- Inside a drone's left wing, receives the tang of an elevon hinge bracket and lets the elevon be taken off from outside.
- Datum: hinge line at the bracket's middle; y aft, z square to the wing's tail.
- Rear web: 2 mm plywood with its front face at y = −22, and a slot 8 mm wide and 9.6 mm high.
- Tang: 6.4 mm wide and 9 mm high, centred on z = 0. It slides in along the line of flight, 16 degrees off square to the hinge, and reaches y = −36.
- Tang's upright 3.4 mm hole: 2.5 mm inboard, y = −29.7. The lower skin has a 7 mm hole beneath it.
- Room: foam starts at y = −41; 28 mm between the skins.
- Load: up to 80 N fore and aft, reversing.
- 60 a year.

The tang must be clamped without play, using only a hole in the lower skin. The socket is sintered PA12: the skewed channel and upright bore need no tooling, and 60 a year is too few for a mould.

A channel 7 mm wide takes the tang with 0.3 mm on each side. It is turned 16 degrees, so the bracket slides straight in along the line of flight. That angle makes the piece handed.

A 9 mm pillar, 24 mm high, stands round the screw's line. Its lower half has a 6.4 mm bore, which passes the head of an M3 screw. The screw presses the tang against the roof and threads into a brass insert at the top of the pillar. Clamping friction must carry the 80 N. Without it the screw would be loaded at the roof, 5.5 mm below the insert's middle, and the insert's edge would bear on the nylon with 80 / (4 × 4) + 6 × 80 × 5.5 / (4 × 4²) = 46 MPa, close to the 48 MPa at which sintered PA12 breaks. At a friction coefficient of 0.2 the screw has to keep 80 / 0.2 = 400 N. Tightened to 0.4 N m, it starts with about 400 / (0.2 × 3) = 670 N; whether the nylon's creep leaves 400 N of that is still to be tested.

A flange 22 × 20 mm and 1.5 mm thick is glued to the front of the web. The socket ends 3 mm short of the foam.

The model, in CadQuery:

```python
"""Left hinge socket. Bonded ahead of the rear web. A screw from below clamps the bracket's tang to its roof"""

import cadquery as cq

THIN_PLY = 2
INSERT_D = 4
HINGE_SWEEP = 16
WEB_AHEAD = 20
HINGE_W = 6.4
TANG_H = 9
TANG_L = 15
TANG_SCREW = 9
HINGE_SOCKET_H = 24

TANG = cq.Plane(cq.Location((0, -WEB_AHEAD - THIN_PLY / 2, 0), (0, 0, -HINGE_SWEEP)))  # a hinge bracket slides into the wing along the line of flight

face, top = -WEB_AHEAD - THIN_PLY, HINGE_SOCKET_H / 2
length, middle = TANG_L + 4, (2 - TANG_L) / 2
screw = cq.Workplane(TANG).center(0, -TANG_SCREW)

sleeve = cq.Workplane(TANG).center(0, middle).box(HINGE_W + 4, length, TANG_H + 5)
boss = screw.circle(9 / 2).extrude(top, both=True)
flange = cq.Workplane("XY", origin=(0, face - 1.5 / 2, 0)).box(22, 1.5, 20)
web = cq.Workplane("XY", origin=(0, face / 2, 0)).box(30, -face, 30)
slot = (
    cq.Workplane(TANG)
    .workplane(offset=-TANG_H / 2 - 0.4)
    .center(0, middle)
    .rect(HINGE_W + 0.6, length)
    .extrude(TANG_H + 0.4)
)

socket = (
    sleeve.union(boss)
    .union(flange)
    .cut(web)
    .cut(slot)
    .cut(screw.circle(6.4 / 2).extrude(-top))
    .cut(screw.circle(INSERT_D / 2).extrude(top))
)

result = socket
```
